Job: join the last two joints of a robot arm at a right angle, and lead the cables round the corner between them. No motor sits in this link; it is carried by one joint's output and holds the output of the next.

Take the crossing of the two axes as origin. The first output enters from below along z, with its seam at z = 11. The second enters along x, with its seam at x = 112. Both are 70 mm across with a 16 mm seat; behind it they are 63 mm across to 26.5 mm from the seam, and their hubs reach 30 mm past the seam. Each has six radial M3 screws 4.8 mm from the seam, at 45, 90, 150, 210, 270 and 315°, and a 3 mm locating pin at 15°, 3 mm from the seam. The angles run from x toward y at the first mouth, and from z toward y at the second. An elastic band, 17 × 2 mm, over a 0.15 mm slip strip covers the screws and stands 1 mm proud of the 80 mm tube.

Three cables of 2.8 mm pass through, with bends of 9 mm radius or more. Peak torque is 40 N m. The surface must be kind to people's hands. 200 a year, with up to €3,000 for tooling.

With no motor inside, nothing in here needs service, so I leave the bend closed: two mouths and no lid. That makes a simple casting, since one core runs from mouth to mouth and is held at both ends.

It is sand cast in A356, 4 mm thick and 7 at the mouths, where boring to 70 mm leaves a 5 mm wall. In an 80 mm tube with 4 mm walls, 40 N m bends with about 2.3 MPa, so the wall is as thin as I want to cast it rather than as thin as the load allows.

The skin swells over the corner and has no edges there. This gives the cables room to turn above the first hub, and leaves nothing sharp for a hand.

Both seats are plain bores 16 mm deep. Behind the first, the cast wall alone would clear the output's 63 mm body by only 0.7 mm at the sides, and a sand core can lie 1 mm off, so some castings would not go on. Both mouths are therefore bored on behind the seat, 66.5 mm across to 28 mm from the seam, which leaves 1.75 mm all round. The screws are countersunk and lie below the band's groove, which is cut to 77.7 mm to leave room for the slip strip.

CAD program (CadQuery, mm):

```python
"""Hand shell."""

import math
import cadquery as cq

SEAM_7 = 112  # seam of the in-line joint, from J6
SEAM_BEND = 11  # the seam of J6 lies so far off the arm's centre line
TUBE = 80  # outside of the links at the joint
BAND = 17  # width of the green band
BORE = 70  # seat of the module in both links
LINK_SCREW_Z = 4.8  # radial screws on each side of the seam, under the band
LINK_SCREW_ANGLES = (45, 90, 150, 210, 270, 315)  # the wide gap leaves a driver room beside the link's tube
CUP_SEAT = 16  # output cup
SEAM_GAP = 0.3  # each link stops so far short of the seam
BAND_GROOVE, BAND_ROOM = 1, 0.5  # the groove that two links form for the band: its depth, and the room at each side
WEAR_T = 0.15  # the band grips the motor's link, and slips on a PTFE strip round the other
LEAD_IN = 0.5
LINK_SCREW_SUNK = 0.25
CLOCK_PIN = 3
CLOCK_ANGLE = 15
CLOCK_NOTCH = (CLOCK_PIN + 0.04, 5)  # width, and depth from the seam
SEAT = TUBE - 2 * BAND_GROOVE - 2 * WEAR_T  # under the band

LINK_ROWS = [
    (40, 8, -40, 8, 40, 0, 0), (40, 20, -40, 23, 40, 0, 0),
    (40, 24, -40, 34, 39, 0, 0), (41, 27, -35, 56, 38, 0.03, 0), (43, 30, -9, 64, 39, 0.08, 0.1), (47, 29, 22, 61, 39, 0.1, 0.1),
    (52, 22, 48, 55, 39, 0.1, 0.1), (60, 2, 62, 48, 40, 0, 0), (65, -22, 72, 43, 40, 0, 0), (71, -41, 83, 40, 40, 0, 0),
    (98, -40, 98, 40, 40, 0, 0), (115, -40, 115, 40, 40, 0, 0),
]
LINK_WALL, MOUTH_WALL = 4, 7  # as cast
HAND_CLEAR = (66.5, 28)  # bored behind the hand's seats to clear the outputs, just wider than between the cast walls: width, and depth from the seam
CLEAR = 3.4
SUNK_HEAD = 6.72  # ISO 10642

# The link's two mouths: frames on the seams whose z points into the link
MOUTHS = (
    cq.Plane(origin=(0, 0, SEAM_BEND), xDir=(1, 0, 0), normal=(0, 0, 1)),
    cq.Plane(origin=(SEAM_7, 0, 0), xDir=(0, 0, 1), normal=(-1, 0, 0)),
)


def turned(points):
    """A solid turned about z, from the points (r, z) of its half section."""
    return cq.Workplane("XZ").polyline(points).close().revolve(360, (0, 0, 0), (0, 1, 0))


def skin_point(along, round_):
    """A point of the skin: along counts rows, round_ runs from the heel (0) to the throat (pi)."""
    rows = LINK_ROWS
    i = min(max(int(along), 0), len(rows) - 2)
    u = along - i
    before = rows[i - 1] if i else [2 * a - b for a, b in zip(rows[0], rows[1])]
    after = rows[i + 2] if i + 2 < len(rows) else [2 * a - b for a, b in zip(rows[-1], rows[-2])]
    weights = ((1 - u) ** 3, 3 * u**3 - 6 * u**2 + 4, -3 * u**3 + 3 * u**2 + 3 * u + 1, u**3)
    tx, tz, hx, hz, wide, egg, full = (
        sum(w * v for w, v in zip(weights, column)) / 6 for column in zip(before, rows[i], rows[i + 1], after)
    )
    c = math.cos(round_)
    return cq.Vector(
        tx + (hx - tx) * (1 + c) / 2,
        wide * math.sin(round_) * (1 + egg * c + full * c * c),
        tz + (hz - tz) * (1 + c) / 2,
    )


def cast_wall(p):
    """The casting's wall at a point of its skin: it thickens gently toward the mouths."""
    near = 0
    for place in MOUTHS:
        q = place.toLocalCoords(p)
        away = math.hypot(3 * max(math.hypot(q.x, q.y) - TUBE / 2, 0), q.z)
        near = max(near, min((CUP_SEAT + 18 - away) / 18, 1))
    return LINK_WALL + (MOUTH_WALL - LINK_WALL) * near * near * (3 - 2 * near)


def skin(cast=False):
    """The link's outer body, or what lies the casting's wall inside it: one half is lofted, and mirrored."""
    def at(along, round_, step=1e-4):
        p = skin_point(along, round_)
        if not cast:
            return p
        out = (skin_point(along + step, round_) - skin_point(along - step, round_)).cross(
            skin_point(along, round_ + step) - skin_point(along, round_ - step)).normalized()
        return p - out * cast_wall(p)

    turns, arcs = [math.pi * k / 12 for k in range(13)], []
    for k in range(3 * len(LINK_ROWS) - 2):
        ways = [cq.Vector(0, (at(k / 3, t + 0.001).y - at(k / 3, t - 0.001).y) * turns[1] / 0.002, 0) for t in (0, math.pi)]
        arcs.append(cq.Edge.makeSpline([at(k / 3, t) for t in turns], tangents=ways, parameters=list(range(13)), scale=False))
    sections = [cq.Wire.assembleEdges([arc, cq.Edge.makeLine(arc.endPoint(), arc.startPoint())]) for arc in arcs]
    half = cq.Workplane(obj=cq.Solid.makeLoft(sections)).faces(">Y").val()
    ends = [cq.Face.makeFromWires(cq.Wire.assembleEdges([arc, arc.mirror("XZ")])) for arc in (arcs[0], arcs[-1])]
    shell = cq.Shell.makeShell([half, half.mirror("XZ"), *ends])
    return cq.Workplane(obj=cq.Solid.makeSolid(shell).fix())


# All that is machined off a mouth: face, band seat, lead-in and bores
out, step = TUBE / 2 + 3, BAND / 2 + BAND_ROOM
mouth = turned([
    (0, -6), (out, -6), (out, step), (SEAT / 2, step), (SEAT / 2, SEAM_GAP),
    (BORE / 2 + LEAD_IN, SEAM_GAP), (BORE / 2, SEAM_GAP + LEAD_IN), (BORE / 2, CUP_SEAT), (0, CUP_SEAT),
])
clearance = cq.Workplane("XY").circle(HAND_CLEAR[0] / 2).extrude(HAND_CLEAR[1])

# The room of a countersunk screw, its axis pointing outward
screw = (
    turned([
        (0, 1), (SUNK_HEAD / 2 + 0.45, 1), (SUNK_HEAD / 2 + 0.45, 0.45),
        (CLEAR / 2, (CLEAR - SUNK_HEAD) / 2), (CLEAR / 2, -6), (0, -6),
    ])
    .rotate((0, 0, 0), (0, 1, 0), 90)
    .translate((SEAT / 2 - LINK_SCREW_SUNK, 0, LINK_SCREW_Z))
)
screws = [screw.rotate((0, 0, 0), (0, 0, 1), a) for a in LINK_SCREW_ANGLES]

# The room of the notch in a mouth
wide, deep = CLOCK_NOTCH
clock_notch = (
    cq.Workplane("XY")
    .box(TUBE / 2 - BORE / 2 + 2, wide, deep, centered=False)
    .translate((BORE / 2 - 1, -wide / 2, 0))
    .rotate((0, 0, 0), (0, 0, 1), CLOCK_ANGLE)
)

hand_shell = skin().cut(skin(cast=True))
for place in MOUTHS:
    for tool in (mouth, clearance, *screws, clock_notch):
        hand_shell = hand_shell.cut(cq.Workplane(obj=tool.val().moved(place.location)))

result = hand_shell
```
